- Carries a robot's forearm on one side only, in two taper roller bearings in the lower arm.
- Datum: the forearm's seat, a recess 240 mm across and 8 deep. Distances run outward along the axis.
- Twelve M16 screws on a 205 mm circle, the first at 15°, clamp the shaft to the forearm. Their heads must clear the bearing housing, whose face is at 45 mm.
- A lip seal for a 140 mm shaft runs from 45 to 57.
- Bearing bores are 120 mm, at 58 to 96 and 257 to 295. A ground spacer between the two inner rings sets their preload. An M120×2 locknut follows, 26 mm thick. The end wall of the housing's cap begins at 325.
- Load: up to 82 kN across the axis, 233 mm behind the seat, reversing. The inner bearing's load centre is at 57.
- Grease inside, dust outside.
- 400 pieces a year.

The load hangs 290 mm from the inner bearing's centre, so bending rules: 82 kN × 0.29 m = 23.8 kN m. On the 120 mm journal that is 140 MPa, reversing. I choose 42CrMo4, forged so that flange and shaft are one piece with continuous grain, then quenched and tempered.

The sharpest notch is the 2 mm fillet beside the inner bearing. It raises the 140 MPa about 2.3 times, to 320 MPa, and the tempered steel endures only about 280 MPa reversing: half its strength of 800 MPa, less 30% for size. A larger fillet would foul the corner of the bearing. So I have the shaft induction hardened from 40 to 110 mm, 3 mm deep and 50 to 55 HRC: under the seal, in this fillet and over the inner bearing's seat. That skin endures about 490 MPa: half of 1400 MPa, beyond which harder steel gains little, less the same 30%. This is enough even if it feels the notch in full, at 2.4 times or 340 MPa. Below the skin the notch has faded, and the core bears little more than the plain 140 MPa. The hardening ends on plain cylinder at both sides, clear of the fillets, because the steel is weaker where it runs out. Grinding follows, and then the test for cracks.

The flange is 25 mm thick. A 10 mm fillet leads it into the 140 mm seal collar, where the stress is about 79 MPa before the notch. The screw heads stand outside that fillet and keep 4 mm from the housing.

Both bearing seats are one cylinder, ground in one pass 0.02 mm under size, so that the cones slide on and the locknut can clamp them against their spacer. The shaft ends 2 mm short of the cap.

The part in build123d (millimetres):

```python
"""Elbow shaft. z runs outward along the axis from the face of the bearing housing; the forearm's seat is at z = -45."""

from collections import namedtuple
from build123d import *

LEAD_IN = 1
Thread = namedtuple("Thread", "pitch drill clear head sunk key")
METRIC = {3: Thread(0.5, 2.5, 3.4, 5.5, 6.5, 2.5), 4: Thread(0.7, 3.3, 4.5, 7, 8, 3), 5: Thread(0.8, 4.2, 5.5, 8.5, 10, 4),
          6: Thread(1, 5, 6.6, 10, 11, 5), 8: Thread(1.25, 6.8, 9, 13, 14, 6), 10: Thread(1.5, 8.5, 11, 16, 18, 8),
          12: Thread(1.75, 10.2, 13.5, 18, 20, 10), 16: Thread(2, 14, 17.5, 24, 26, 14), 20: Thread(2.5, 17.5, 22, 30, 33, 17),
          24: Thread(3, 21, 26, 36, 40, 19)}
Ring = namedtuple("Ring", "count size pcd start")      # a circle of screws
Reducer = namedtuple("Reducer", "flange plate barrel carrier length pilot case_ring out_ring")
ELBOW_GEAR = Reducer(325, 30, 270, 250, 164, 160, Ring(16, 12, 298, 11.25), Ring(12, 16, 205, 15))
Pivot = namedtuple("Pivot", "bore outer width cup cage fit first length collar seal fillet gap flange plate spigot hollow ring nut nut_height pitch cap cap_ring eye")
LINK_PIVOT = Pivot(45, 75, 20, 15.5, 72, 0.05, 9, 58, 55, (72, 8), 1, 2, 92, 14, 40, 0, Ring(8, 8, 72, 0), 65, 14, 1.5, 108, Ring(6, 6, 93, 0), 58)
ELBOW_PIVOT = Pivot(120, 180, 38, 29, 173, 0.04, 13, 254, 140, (180, 12), 2, 20, 240, 25, 0, 0, ELBOW_GEAR.out_ring, 155, 26, 2, 222, Ring(6, 6, 204, 0), 116)
ROOT_FILLET = 10                # between the elbow shaft and its flange
PIN_PILOT = 10                  # length of the spigot behind a pin's flange
CAP_SPIGOT = 4
NOSE = (60, 13)


def top(x, y, z):
    return Plane((x, y, z), x_dir=(1, 0, 0), z_dir=(0, 0, 1))


def under(x, y, z):
    return Plane((x, y, z), x_dir=(1, 0, 0), z_dir=(0, 0, -1))


def around(ring):
    return PolarLocations(ring.pcd / 2, ring.count, ring.start)


def turned(profile):
    """A body of revolution about z through points (diameter, z); a third number rounds the corner."""
    section = Face(Wire.make_polygon([(d / 2, 0, z) for d, z, *_ in profile]))
    for d, z, radius in (corner for corner in profile if len(corner) == 3):
        section = section.fillet_2d(radius, [section.vertices().sort_by_distance((d / 2, 0, z))[0]])
    return Solid.revolve(section, 360, Axis.Z)


def ring_of(inside, outside, z0, z1):
    return turned([(inside, z0), (outside, z0), (outside, z1), (inside, z1)])


def drilled(d, depth, above=0):
    add(ring_of(0, d, -depth, above), mode=Mode.SUBTRACT)


def tapped(size, depth):
    """A blind thread, drilled three pitches deeper."""
    d, bottom = METRIC[size].drill, depth + 3 * METRIC[size].pitch
    add(turned([(0, 1), (size, 1), (size, -depth), (d, -depth), (d, -bottom), (0, -bottom - 0.3 * d)]), mode=Mode.SUBTRACT)


def counterbored(size, sunk, depth, above=0):
    t = METRIC[size]
    add(turned([(0, above), (t.sunk, above), (t.sunk, -sunk), (t.clear, -sunk), (t.clear, -depth), (0, -depth)]), mode=Mode.SUBTRACT)


SHAFT_PLAY = 0.04               # taken off a spigot that slides into its bore
REGISTER_PLAY = 0.15            # the same, where the bore is large and milled
JOURNAL_PLAY = 0.02             # g6, ground: the cones slide on, and the locknut clamps them


def pin_end(p):
    return p.length - CAP_SPIGOT + p.nut_height + 2


def root_fillet(p):
    return ROOT_FILLET if p is ELBOW_PIVOT else LEAD_IN


def pin_profile(p, stock=0):
    face, foot, run_out, end = -p.gap, -p.gap - p.plate, p.length - CAP_SPIGOT - 3.5 * p.pitch, pin_end(p)
    spigot, flange, journal, collar = p.spigot - SHAFT_PLAY, p.flange - REGISTER_PLAY, p.bore - JOURNAL_PLAY + stock, p.collar - JOURNAL_PLAY + stock
    mouth = p.hollow and p.hollow + 2 * LEAD_IN
    pilot = [(mouth, foot - PIN_PILOT), (spigot - 2, foot - PIN_PILOT), (spigot, foot + 1 - PIN_PILOT), (spigot, foot)] if p.spigot else [(0, foot)]
    tip = [(NOSE[0], end), (NOSE[0], end + NOSE[1] - 1), (NOSE[0] - 2, end + NOSE[1]), (mouth, end + NOSE[1]),
           (p.hollow, end + NOSE[1] - LEAD_IN), (p.hollow, foot - PIN_PILOT + LEAD_IN)] if p.hollow else [(0, end)]
    return [*pilot, (flange - 2, foot), (flange, foot + 1), (flange, face), (collar, face, root_fillet(p)), (collar, p.first - 1), (collar - 2, p.first),
            (journal, p.first, p.fillet), (journal, run_out - 1), (p.bore, run_out), (p.bore, end - 1.5), (p.bore - 3, end), *tip]


p = ELBOW_PIVOT

# Induction hardened from z = -5 to 65, 3 deep, 50 to 55 HRC, for the fillet at the inner bearing; then ground and tested for cracks
with BuildPart() as pin:
    add(turned(pin_profile(p)))
    with Locations(top(0, 0, -p.gap)), around(p.ring):
        if p.spigot:
            counterbored(p.ring.size, p.ring.size, p.plate)
        else:
            drilled(METRIC[p.ring.size].clear, p.plate)
    if p is LINK_PIVOT:
        with Locations(under(0, 0, -p.gap - p.plate - PIN_PILOT)):
            tapped(8, 10)

result = pin.part
```
